A robot's elbow housing is open where its reducer's Ø90 output comes out, and this part must close it and keep the grease in. Measure from the joint axis and the housing's face. The mouth is Ø134 H7, with a 30° lead-in 2 mm deep. Inside, the reducer's Ø113 nose ends 5 mm below the face, and screw heads on a 123 circle end 6 below. Two M8 threads lie 50 mm above the axis and 55 to either side. The housing is 142 mm wide and round under the axis. It steps out 69 mm above the axis and, seen from the arm, 72 mm to the right of it, with an 11 mm radius where the steps meet. The upper arm sweeps past 12 mm in front of the face. The output turns at up to 170°/s, a 90 × 110 × 8 lip seal is to be used, and 300 parts are needed a year.

There are two leaks to stop: round the turning output and round the housing's mouth. A plate with a spigot holds a seal for each. It is milled from 6061 plate and painted, with the spigot, the seal's bore and the face on the housing masked.

The plate is 10 mm thick, which leaves 2 mm to the passing arm. Its Ø133.92 spigot goes 5.5 mm into the mouth, 0.5 short of the screw heads. An Ø115 relief, 1.5 deep, clears the reducer's nose.

The O-ring groove lies from 1.7 to 4.3 mm along the spigot, so a 2 mm cord seals below the lead-in. The lip seal sits in an Ø110 bore against a 4 mm shoulder with an Ø102 opening.

The spigot locates the plate, so two M8 screws hold it. Their counterbores are 7 deep, and the 8 mm heads still pass the arm with 1 mm to spare.

The model, in CadQuery:

```python
"""Seal plate. The origin lies 110 above the joint axis (J3) and 40 inside the housing's face; z points up and -y out toward the upper arm."""

import cadquery as cq

ELBOW_RISE = 110  # J3 to the forearm's axis
LEAD_IN = 0.5  # chamfer at seats and spigots
PLAY = 0.04  # off the spigot's radius, in its H7 seat
GROOVE_DEPTH = 1.55
CLEAR = {3: 3.4, 4: 4.5, 5: 5.5, 6: 6.6, 8: 9, 10: 11, 12: 13.5, 16: 18}

BLOCK_R, BLOCK_TOP, BLOCK_Y = 71, -41, -40
SEAL_PLATE_T = 10
SEAL_PLATE_SCREWS = [(-55, -60), (55, -60)]
SEAL = (110, 8, 102)  # lip seal 90 x 110 x 8, and the bore of its shoulder
SEAL_SPIGOT, SEAL_GROOVE = 5.5, (1.7, 2.6)  # the plate's spigot, and the start and width of its O-ring's groove
SMALL_BODY, SMALL_FLANGE = 113, 133  # J3

J3_MOUTH_D = SMALL_FLANGE + 1
SEAL_CENTRE = (0, BLOCK_Y, -ELBOW_RISE)


def groove_d(seat):
    """The bottom of the O-ring's groove in a spigot for that seat."""
    return seat - 2 * GROOVE_DEPTH


def turned(points):
    """A solid of revolution about J3, from (r, y) with y measured from the housing's face."""
    return cq.Workplane("XY", origin=SEAL_CENTRE).polyline(points).close().revolve(360, (0, 0, 0), (0, 1, 0))


# Round under J3 and square above it
top = BLOCK_TOP - 0.5 + ELBOW_RISE
plate = (
    cq.Workplane("XZ", origin=SEAL_CENTRE)
    .moveTo(-BLOCK_R, 0)
    .threePointArc((0, -BLOCK_R), (BLOCK_R, 0))
    .lineTo(BLOCK_R, top)
    .lineTo(-BLOCK_R, top)
    .close()
    .extrude(SEAL_PLATE_T)
    .edges("|Y")
    .edges(">Z")
    .fillet(11)
)

r, bottom, (start, width) = J3_MOUTH_D / 2 - PLAY, groove_d(J3_MOUTH_D) / 2, SEAL_GROOVE
groove = [(r, start), (bottom, start), (bottom, start + width), (r, start + width)]
spigot = turned([(0, 0), (r, 0), *groove, (r, SEAL_SPIGOT - LEAD_IN), (r - LEAD_IN, SEAL_SPIGOT), (0, SEAL_SPIGOT)])

relief_r = (SMALL_BODY + 2) / 2  # for the nose of the reducer's case
relief_floor = SEAL_SPIGOT - 1.5
seat_r, seat_floor = SEAL[0] / 2, relief_floor - (SEAL[1] + 2)
bore_r = SEAL[2] / 2
bores = turned(
    [
        (0, SEAL_SPIGOT),
        (relief_r, SEAL_SPIGOT),
        (relief_r, relief_floor),
        (seat_r + LEAD_IN, relief_floor),
        (seat_r, relief_floor - LEAD_IN),
        (seat_r, seat_floor),
        (bore_r, seat_floor),
        (bore_r, -SEAL_PLATE_T),
        (0, -SEAL_PLATE_T),
    ]
)

result = (
    plate.union(spigot)
    .cut(bores)
    .copyWorkplane(cq.Workplane("XZ", origin=(0, BLOCK_Y - SEAL_PLATE_T, 0)))
    .pushPoints(SEAL_PLATE_SCREWS)
    .cboreHole(CLEAR[8], 16, 7)
)
```
